This piece carries a track's drive sprocket on a gearbox shaft. Take the shaft's shoulder as the datum. The shaft is 30 mm in diameter, ends 48 mm out, and has an 8 × 7 × 40 mm round-ended key standing 3 mm proud, and an M12 thread in its end. The sprocket is 20 mm thick with its inner face 30 mm from the shoulder. It has a 60.6 mm bore and six clearance holes for M10 on a 96 mm circle. Torque is 172 N m, with peaks of 240 in both directions, in mud and grit. Two per machine make 200 a year.

At 240 N m the key pushes with 240 / 0.015 = 16 kN. It bears on the hub over 3 mm × 32 mm of straight flank, so the pressure is 167 MPa. C45 takes that, and leaves the hub easy to turn and broach.

The body is 60 mm in diameter, which keeps 11.7 mm of wall above the keyway. Its last 20 mm form a nose that centres the sprocket. Behind the nose a 126 × 12 mm flange gives the sprocket a flat seat at 30 mm. It has six M10 threads on the 96 mm circle, where each bolt's share of the peak torque is only 240 / 0.048 / 6 = 0.83 kN.

The hub is 50 mm long, 2 mm more than the shaft. A washer under the end screw therefore clamps the hub against the shoulder, and not the shaft's own end.

The part in FreeCAD (millimetres):

```python
"""Sprocket hub."""

import math
import FreeCAD as App
import Part
from FreeCAD import Vector

PLATE = 6  # depth of a hole unless told otherwise
SPROCKET_BOLT_R, SPROCKET_BOLTS = 48, 6
HUB_D, HUB_L, HUB_FLANGE_D, HUB_FLANGE_T, HUB_NOSE = 60, 50, 126, 12, 20
OUTPUT_D = 30
KEY_W = 8
KEY_ROOM = 3.3


def polar(r, degrees):
    return r * math.cos(math.radians(degrees)), r * math.sin(math.radians(degrees))


def circle_of(r, count, first=0):
    return [polar(r, first + 360 * k / count) for k in range(count)]


def holes(shape, z, points, d, deep=PLATE):
    """Holes that run up from height z."""
    return shape.cut([Part.makeCylinder(d / 2, deep, Vector(x, y, z)) for x, y in points])


def turned(profile):
    """Revolves a profile of (radius, z) about the z axis."""
    points = [Vector(u, 0, v) for u, v in profile]
    face = Part.Face(Part.makePolygon(points + points[:1]))
    return face.revolve(Vector(0, 0, 0), Vector(0, 0, 1), 360)


def keyway(shape, bore, wide, room, long):
    return shape.cut(Part.makeBox(bore / 2 + room, wide, long, Vector(0, -wide / 2, 0)))


keyed = True

bore, r, seat = OUTPUT_D / 2, HUB_D / 2, HUB_L - HUB_NOSE
rim, back = HUB_FLANGE_D / 2, HUB_L - HUB_NOSE - HUB_FLANGE_T
hub = turned([(bore + 1, 0), (r - 1, 0), (r, 1), (r, back), (rim, back), (rim, seat), (r, seat), (r, HUB_L - 1), (r - 1, HUB_L), (bore + 0.5, HUB_L), (bore, HUB_L - 0.5), (bore, 1)])
if keyed:
    hub = keyway(hub, OUTPUT_D, KEY_W, KEY_ROOM, HUB_L)
    hub = holes(hub, back, circle_of(SPROCKET_BOLT_R, SPROCKET_BOLTS), 10, HUB_FLANGE_T)

result = hub.removeSplitter()
Part.show(result)
```
